Floor for a sprayer's pump, filters and valves, under the tank. Sixty a year.

x runs right from the centre line, y forward from the rear beam's front face, in mm.
- Held along that beam, and by two 50 mm square posts standing on it at x ±175, y 315.
- Pump, M6 from below: x −252 and −180, y 105 and 185.
- Filters, M6 from below: x −464, −380, 18 and 102, y 55. Their 56 mm bowls hang through at x −422 and 60 and unscrew downward.
- Regulator, meter and three valves, M6 from below: x −25, 160, 240, 300 and 360, y 31 and 79.
- Junction box, M4 from above: x 214 and 406, y 215 and 285.
- Drain spout, G1 thread: x 0, y 310.
- Load: 8 kg, shaken at 3 g. Rain and leaks must run off.

The units sit on one level but spread over 900 mm, so a single sheet is simpler than a set of brackets. I take 3 mm S235, 900 × 350 mm, and fold both long edges up by 25 mm. One lip alone has a stiffness of 3 × 25³ / 12 = 3,900 mm⁴; the flat sheet across its whole width has 790. The rear lip also gives a face to weld to the beam.

The laser cuts 6.6 mm clearance holes for the M6 screws, two 64 mm openings that leave 4 mm round the bowls, and a 34 mm hole for the spout. The box needs threads from above, which 3 mm of steel hardly gives, so four 6 mm holes take M4 rivet nuts.

Three large windows with 20 mm corners let water through. They stay clear of the posts and the pump's feet. The deck is powder-coated with the frame.

CAD program (FreeCAD, mm):

```python
"""Pump deck: origin on its underside, on the centre line, 175 ahead of the beam's front face. The constants count y from 160 behind that face."""

import FreeCAD as App
import Part
from FreeCAD import Vector

SHEET = 3
BEND_R = 4
CLEAR = {3: 3.4, 4: 4.5, 5: 5.5, 6: 6.6, 8: 9, 10: 11, 12: 13.5}
BEAM = 50
RIVET_HOLE = {4: 6, 5: 7, 6: 9}
TRUSS_Y = 135
PUMP_DECK_X = (-480, 420)
PUMP_DECK_L = 350
PUMP_DECK_LIP = 25
DECK_WINDOWS, DECK_WINDOW_Y = ((-450, -290), (-135, -45), (45, 135)), (290, 475)  # let rain and leaks through
PORT_D = 34
LINE_Y = 215
FILTER_L, PUMP_L, METER_L, REGULATOR_L, VALVE_L, REGULATOR_X, PUMP_GAP = 100, 92, 100, 70, 60, -25, 110
PUMP_X = REGULATOR_X - (REGULATOR_L + PUMP_L) / 2 - PUMP_GAP  # nothing that can clog lies between pump and relief
SUCTION_X, PRESSURE_X = PUMP_X - (PUMP_L + FILTER_L) / 2 - PUMP_GAP, REGULATOR_X + (REGULATOR_L + FILTER_L) / 2
METER_X = PRESSURE_X + (FILTER_L + METER_L) / 2  # past the return, so that it counts only what is sprayed
VALVE_X = [METER_X + METER_L / 2 + VALVE_L * (k + 0.5) for k in range(3)]
FOOT_Y = 24
BOWL_D = 56
DRAIN_Y = 470
UNIT_FEET, FILTER_FEET, PUMP_FEET = [(0, -FOOT_Y), (0, FOOT_Y)], [(-42, 0), (42, 0)], [(x, y) for x in (-36, 36) for y in (50, 130)]
EAR = 12
ENCLOSURE = (180, 180, 55)


def block(x, y, z, r):
    """A box between the limits x, y and z, with upright edges of radius r."""
    box = Part.makeBox(x[1] - x[0], y[1] - y[0], z[1] - z[0], Vector(x[0], y[0], z[0]))
    upright = [e for e in box.Edges if abs(e.CenterOfMass.z - (z[0] + z[1]) / 2) < 0.01]
    return box.makeFillet(r, upright)


def trough(x, half, z, r):
    """A box between the limits x and z, half to each side of the centre line, with its lower long edges of radius r."""
    box = Part.makeBox(x[1] - x[0], 2 * half, z[1] - z[0], Vector(x[0], -half, z[0]))
    lower = [e for e in box.Edges if abs(e.CenterOfMass.z - z[0]) < 0.01 and abs(e.CenterOfMass.y) > half - 0.01]
    return box.makeFillet(r, lower)


def through(d, points, reach=100):
    """Cylinders along z for holes through a flat piece."""
    return [Part.makeCylinder(d / 2, 2 * reach, Vector(x, y, -reach)) for x, y in points]


PUMP_DECK_Y = TRUSS_Y + (BEAM + PUMP_DECK_L) / 2
ENCLOSURE_EARS = [(k * (ENCLOSURE[0] + EAR) / 2, y) for k in (-1, 1) for y in (-35, 35)]
LINE_FEET = [(at + x, LINE_Y + y) for places, holes in (([SUCTION_X, PRESSURE_X], FILTER_FEET), ([PUMP_X], PUMP_FEET), ([REGULATOR_X, METER_X, *VALVE_X], UNIT_FEET)) for at in places for x, y in holes]
JUNCTION = (310, 410)
JUNCTION_HOLES = [(JUNCTION[0] + x, JUNCTION[1] + y) for x, y in ENCLOSURE_EARS]

# sheet with both its sides folded up
outside = trough(PUMP_DECK_X, PUMP_DECK_L / 2, (0, PUMP_DECK_LIP), BEND_R + SHEET)
inside = trough((PUMP_DECK_X[0] - 1, PUMP_DECK_X[1] + 1), PUMP_DECK_L / 2 - SHEET, (SHEET, PUMP_DECK_LIP + 1), BEND_R)
deck = outside.cut(inside)

holes = through(CLEAR[6], [(x, y - PUMP_DECK_Y) for x, y in LINE_FEET])
holes += through(RIVET_HOLE[4], [(x, y - PUMP_DECK_Y) for x, y in JUNCTION_HOLES])
holes += through(BOWL_D + 8, [(x, LINE_Y - PUMP_DECK_Y) for x in (SUCTION_X, PRESSURE_X)])  # the filters' bowls come off from below
holes += through(PORT_D, [(0, DRAIN_Y - PUMP_DECK_Y)])
for x in DECK_WINDOWS:
    holes.append(block(x, [y - PUMP_DECK_Y for y in DECK_WINDOW_Y], (-1, SHEET + 1), 20))

result = deck.cut(holes)
Part.show(result)
```
